The left side of a kitchen scale's sheet-steel housing is open, so that its springs can be set at the factory, and then has to be closed. Seen from the side, with y to the back and z up from the base, the opening's edge runs from (-44, 0) to (-26, 145), (19, 145) and (58, 0), in a plane 54 mm left of the middle. Moving parts come within 2 mm of that plane. The base has two slots, 11.2 x 1.2 mm, at y -18 and 34, 54.5 mm left of the middle. At the top, y 3, a 1 mm thick tab with a 6 mm wide head sticks out of the housing and is twisted once the cover is on; a seal goes through it. A round dial case lies on the front, centred 80 mm up the slope, and covers the front edge for 46 mm above and below that. We need 100,000 a year, proof against splashes and flour.

Nothing loads this cover, so 0.6 mm DC01 steel will do, cut and lipped in a progressive die and then painted. A flat sheet this thin would gape at the edges. Lips 3 mm deep therefore wrap round the outside of the housing with 0.5 mm of gap: they stiffen the panel, shed splashes and take nothing from the room inside.

The front lip is left out for 98 mm, because the dial case lies there. At the corners the lips stop short, so that each can be folded on its own.

Two tongues, 10 mm wide and 2.5 mm deep, drop into the base. The cover is put in leaning outward and swung upright, and the tab then comes through a window 6.6 mm wide at the top. Twisting the tab locks the cover, so it needs no screws and can't come off without disturbing the seal.

The part in FreeCAD (millimetres):

```python
"""Left cover. x counts inward from its outer face, which lies 54.8 mm left of the housing's middle; y and z are the brief's."""

from math import cos, radians, sqrt, tan
import FreeCAD as App
import Part
from FreeCAD import Vector

RELIEF = 1.2
HEIGHT = 145
WALL = 1
FRONT_Y = -44
LEAN = 7
BACK_Y = 58
BACK_LEAN = 15
TAB_Y = 3
TAB_W = 6
TAB_L = 4.5
TAB_NECK = 3
SIDE_T, SIDE_GAP, LIP, LIP_GAP = 0.6, 0.2, 3, 0.5
TONGUES_Y, TONGUE_W, TONGUE_L, LIP_BREAK = (-18, 34), 10, 2.5, 98
DIAL_UP = 80


def arch(out, z=0):
    """The housing's corners (y, z) from front to back, so far outside its skin and down to the height z."""
    front = [(FRONT_Y - out / cos(radians(LEAN)) + h * tan(radians(LEAN)), h) for h in (z, HEIGHT + out)]
    back = [(BACK_Y + out / cos(radians(BACK_LEAN)) - h * tan(radians(BACK_LEAN)), h) for h in (HEIGHT + out, z)]
    return front + back


def make_lip(p, q, start, end):
    """A bent lip along the wall from p to q, between two distances from p."""
    along = (q - p).normalize()
    outward = Vector(1, 0, 0).cross(along)
    over = LIP_GAP + SIDE_T
    bend = 2 * SIDE_T  # outside radius; the inside radius is SIDE_T

    def at(x, out):
        return p + along * start + Vector(x, 0, 0) + outward * out

    def mid_bend(radius):
        return at(bend - radius / sqrt(2), over - bend + radius / sqrt(2))

    profile = Part.Wire([
        Part.LineSegment(at(0, -RELIEF), at(0, over - bend)).toShape(),
        Part.Arc(at(0, over - bend), mid_bend(bend), at(bend, over)).toShape(),
        Part.LineSegment(at(bend, over), at(LIP, over)).toShape(),
        Part.LineSegment(at(LIP, over), at(LIP, LIP_GAP)).toShape(),
        Part.LineSegment(at(LIP, LIP_GAP), at(bend, LIP_GAP)).toShape(),
        Part.Arc(at(bend, LIP_GAP), mid_bend(SIDE_T), at(SIDE_T, over - bend)).toShape(),
        Part.LineSegment(at(SIDE_T, over - bend), at(SIDE_T, -RELIEF)).toShape(),
        Part.LineSegment(at(SIDE_T, -RELIEF), at(0, -RELIEF)).toShape(),
    ])
    return Part.Face(profile).extrude(along * (end - start))


def make_left_cover():
    a, b, c, d = (Vector(0, y, z) for y, z in arch(0))
    lips = [(a, b, SIDE_T, DIAL_UP - LIP_BREAK / 2),  # the front lip is left out behind the dial case
            (a, b, DIAL_UP + LIP_BREAK / 2, (b - a).Length - RELIEF),
            (b, c, RELIEF, (c - b).Length - RELIEF),
            (c, d, RELIEF, (d - c).Length - SIDE_T)]

    corners = [Vector(0, y, z) for y, z in arch(LIP_GAP - 1.5 * SIDE_T)]
    plate = Part.Face(Part.makePolygon(corners + corners[:1])).extrude(Vector(SIDE_T, 0, 0))

    tongues = []
    for y in TONGUES_Y:  # tongues into the base
        tongue = Part.makeBox(SIDE_T, TONGUE_W, 2 * TONGUE_L, Vector(0, y - TONGUE_W / 2, -TONGUE_L))
        edges = [e for e in tongue.Edges if abs(e.tangentAt(e.FirstParameter).x) > 0.99]
        tongues.append(tongue.makeFillet(1, edges))

    part = plate.multiFuse(tongues + [make_lip(*lip) for lip in lips])

    window = Part.makeBox(  # window for the housing's tab
        LIP, TAB_W + SIDE_T, TAB_L,
        Vector(-LIP / 2, TAB_Y - (TAB_W + SIDE_T) / 2, HEIGHT - (WALL + TAB_NECK) / 2 - SIDE_GAP),
    )
    return part.cut(window).removeSplitter()


result = make_left_cover()
Part.show(result)
```
